What the cook holds, bare-handed, on a long-handled grill basket. A palm is about 100 mm wide.

Datum: the grip's centre, x along the handle toward the rear. Two 4 mm coated steel wires run along it at y = ±16, z = 0, and carry on past both ends, joining in a loop behind. They are springy, lean inward against the grip, and can be spread by about 3 mm while it is fitted. They must not turn or slide in it. They reach the grip at roughly 40 °C.

Basket and food weigh 14.5 N, acting 275 mm ahead of the datum. A lock ring, 39.2 x 18.5 mm inside, slides on the wires in front, and the grip's front end has to stop it.

It lives outdoors in season and gets wet. The works can't mould, and its cutters are stock ones. 50,000 a year.

Beech insulates the hand and can be cut from planed strip with stock cutters, with no mould. The block is 112 mm long for a 100 mm palm, 34 mm wide and 19 mm high, with 8 mm rounded edges. Its height stops the ring, which is 18.5 mm inside.

Each side has a groove 3.9 mm wide and 3 mm deep, right through, with its floor at y = ±14. The 4 mm wires press in 0.1 mm tight, which holds the grip lengthwise, and two wires 32 mm apart keep it from turning. The groove's lips stand 1 mm past the wire's middle.

To fit it, one wire goes into its groove and the block is rolled in. It then measures 31 mm from that floor to the far side, against 28 mm between the wires: the 3 mm they can spread.

The end edges are rounded by 1 mm in the sanding drum, and oil slows the uptake of water.

CAD program (FreeCAD, mm):

```python
"""Grip."""

import FreeCAD as App
import Part
from FreeCAD import Vector

FRAME_D = 4
LEG_Y = 16
GRIP_LENGTH = 112
GRIP_WIDTH = 34
GRIP_THICK = 19
GRIP_R = 8
GRIP_EDGE = 1
GROOVE_WIDTH, GROOVE_Y = FRAME_D - 0.1, LEG_Y - FRAME_D / 2  # the legs are pressed in to the floors; the tight flanks hold the grip lengthwise

grip = Part.makeBox(
    GRIP_LENGTH, GRIP_WIDTH, GRIP_THICK,
    Vector(-GRIP_LENGTH / 2, -GRIP_WIDTH / 2, -GRIP_THICK / 2),
)
long_edges = [e for e in grip.Edges if abs(e.CenterOfMass.x) < 0.001]
grip = grip.makeFillet(GRIP_R, long_edges)
end_edges = [e for e in grip.Edges if abs(e.CenterOfMass.x) > GRIP_LENGTH / 2 - 0.001]
grip = grip.makeFillet(GRIP_EDGE, end_edges)

groove = Part.makeBox(
    2 * GRIP_LENGTH, FRAME_D, GROOVE_WIDTH,
    Vector(-GRIP_LENGTH, GROOVE_Y, -GROOVE_WIDTH / 2),
)
far_groove = groove.mirror(Vector(0, 0, 0), Vector(0, 1, 0))  # the far groove is like the near one

result = grip.cut(groove).cut(far_groove)
Part.show(result)
```
